Centre piece of a see-saw that carries a stylus in front and a sensor core behind. Datum: the pivot line at the underside of its leaf spring; x back, z up, in mm.

- Leaf, 6.6 wide, seats ahead of x = -0.9: two M1.6 screws at x = -2.5, y = ±2; two 1.21 locating holes at x = -5.3, y = ±2.3.
- Arm tube, 1.5 across, axis z = -2.55, rear end at x = -1.8.
- Coil spring, 1.3 across, pushes down at x = -5.3, z = -1.
- M1.6 core stem, upright at x = 13.4, adjusted from below.
- Stop screw tip at x = 7.9, z = -1.45.
- Fixed clamp plate, x = 0.9 to 4.1, underside z = -0.5; its 2.5 screw heads at x = 2.5, y = ±2 reach z = -1.4.
- Housing bore 9 across, axis z = 0.55.
- Swings 0.74 degrees; a knock must land on the housing within 0.15 mm.
- Light; 1,000 a year.

Weight here slows the stylus, so I mill it from 7075 aluminium and leave metal only where something attaches. The leaf sits on a block 6.6 mm wide, with two 1.2 mm pegs machined on top to line it up. The block's sides are only 2.15 mm deep, which keeps their corners 0.24 mm off the housing bore.

Below the block, a keel 2.2 mm wide holds the tube in a bore 7.3 mm deep. The keel's edges stop 0.12 mm short of the housing, so a downward knock lands there. A hump behind the pivot stops 0.12 mm below the fixed clamp plate and catches the opposite knock.

The tail must pass between two screw heads 1.5 mm apart. At 1 mm wide it has 0.25 mm on each side. It ends in a 3 mm square pad, threaded for the stem. Seen from above, the inside corners are rounded 0.8 mm for the cutter.

The part in OpenSCAD (millimetres):

```openscad
// Rocker. Pivot block with a keel for the arm tube and a tail for the core.
// x runs back and z up, as in the brief, but the brief's datum (the pivot line) lies here at x = 38.1, z = -0.55.

$fn = 96;

BOND = 0.05;
M16 = 1.6;
STYLUS_X = 4.3;
HOLDER_W = 2;
SLEEVE_BORE = 9;
SEAT_Z = -0.5;
BLOCK_END = 37.2;
LEAF_T = 0.05;
LEAF_W = 6.6;
NECK_L = 1.8;
KNOCK = 0.12;  // in a knock the keel meets the housing bore, or the hump the clamp plate, before the leaf spring yields
CLAMP_L = 3.2;
CLAMP_T = 0.5;
CLAMP_PITCH = 4;
PEG_D = 1.2;
PEG_H = 0.4;
PEG_OFF = 5.3;
PEG_PITCH = 4.6;
PIVOT_X = BLOCK_END + NECK_L / 2;
CLAMP_OFF = (NECK_L + CLAMP_L) / 2;
CLAMP_YS = [-CLAMP_PITCH / 2, CLAMP_PITCH / 2];
PEG_YS = [-PEG_PITCH / 2, PEG_PITCH / 2];
ARM_CLAMP_X = PIVOT_X - CLAMP_OFF;
FRAME_CLAMP_X = PIVOT_X + CLAMP_OFF;
ARM_PEG_X = PIVOT_X - PEG_OFF;
LEAF_Z = SEAT_Z - LEAF_T;
COIL_X = 51.5;
ARM_Z = -3.1;
TUBE_D = 1.5;
TUBE_L = 31;
KEEL_X = 29;
KEEL_W = 2.2;
KEEL_TOP = -2;
BLOCK_X = 31.5;
BLOCK_BOTTOM = -2.7;
BLOCK_R = 0.8;
TAIL_W = 1;
TAIL_TOP = -2;
TAIL_BOTTOM = -3.6;
PAD_W = 3;
SPRING_SEAT = 1.45;
SPRING_SUNK = 1;
TUBE_X = STYLUS_X + HOLDER_W / 2;
TUBE_IN = TUBE_X + TUBE_L - KEEL_X;
KEEL_BOTTOM = KNOCK - sqrt(pow(SLEEVE_BORE, 2) - pow(KEEL_W, 2)) / 2;
HUMP_Z = LEAF_Z - CLAMP_T - KNOCK;
PAD_X = COIL_X - PAD_W / 2;
PAD_END = COIL_X + PAD_W / 2;
SPRING_X = ARM_PEG_X;
eps = 0.01;

module plan() {
    // rounds the inner corners at the roots of keel, tail and pad
    offset(r = -BLOCK_R) offset(delta = BLOCK_R)
        for (s = [[KEEL_X, BLOCK_X, KEEL_W], [BLOCK_X, BLOCK_END, LEAF_W],
                  [BLOCK_END, PAD_X, TAIL_W], [PAD_X, PAD_END, PAD_W]])
            translate([s[0], -s[2] / 2]) square([s[1] - s[0], s[2]]);
}

module side_profile() {
    polygon([[KEEL_X, KEEL_BOTTOM], [BLOCK_END, KEEL_BOTTOM], [BLOCK_END, TAIL_BOTTOM], [PAD_END, TAIL_BOTTOM],
             [PAD_END, TAIL_TOP], [FRAME_CLAMP_X, TAIL_TOP], [FRAME_CLAMP_X, HUMP_Z], [BLOCK_END, HUMP_Z],
             [BLOCK_END, LEAF_Z], [BLOCK_X, LEAF_Z], [BLOCK_X, KEEL_TOP], [KEEL_X, KEEL_TOP]]);
}

module body() {
    difference() {
        intersection() {
            translate([0, 0, KEEL_BOTTOM - eps])
                linear_extrude(LEAF_Z - KEEL_BOTTOM + 2 * eps) plan();
            rotate([90, 0, 0])
                linear_extrude(2 * LEAF_W, center = true) side_profile();
        }
        // clear both sides of the keel below the block
        for (side = [-1, 1])
            translate([KEEL_X, side * (KEEL_W + LEAF_W) / 2 - LEAF_W / 2, BLOCK_BOTTOM - LEAF_W])
                cube([PIVOT_X - KEEL_X, LEAF_W, LEAF_W]);
    }
}

module through_hole(x, y) {
    translate([x, y, KEEL_BOTTOM - eps]) cylinder(d = M16, h = -KEEL_BOTTOM + eps);
}

module rocker() {
    difference() {
        union() {
            body();
            for (y = PEG_YS)
                translate([ARM_PEG_X, y, LEAF_Z - eps]) cylinder(d = PEG_D, h = PEG_H + eps);
        }
        for (y = CLAMP_YS) through_hole(ARM_CLAMP_X, y);
        through_hole(COIL_X, 0);
        // spring seat
        translate([SPRING_X, 0, LEAF_Z - SPRING_SUNK]) cylinder(d = SPRING_SEAT, h = SPRING_SUNK + eps);
        // arm tube
        translate([KEEL_X - eps, 0, ARM_Z])
            rotate([0, 90, 0]) cylinder(d = TUBE_D + BOND, h = TUBE_IN + eps);
    }
}

rocker();
```
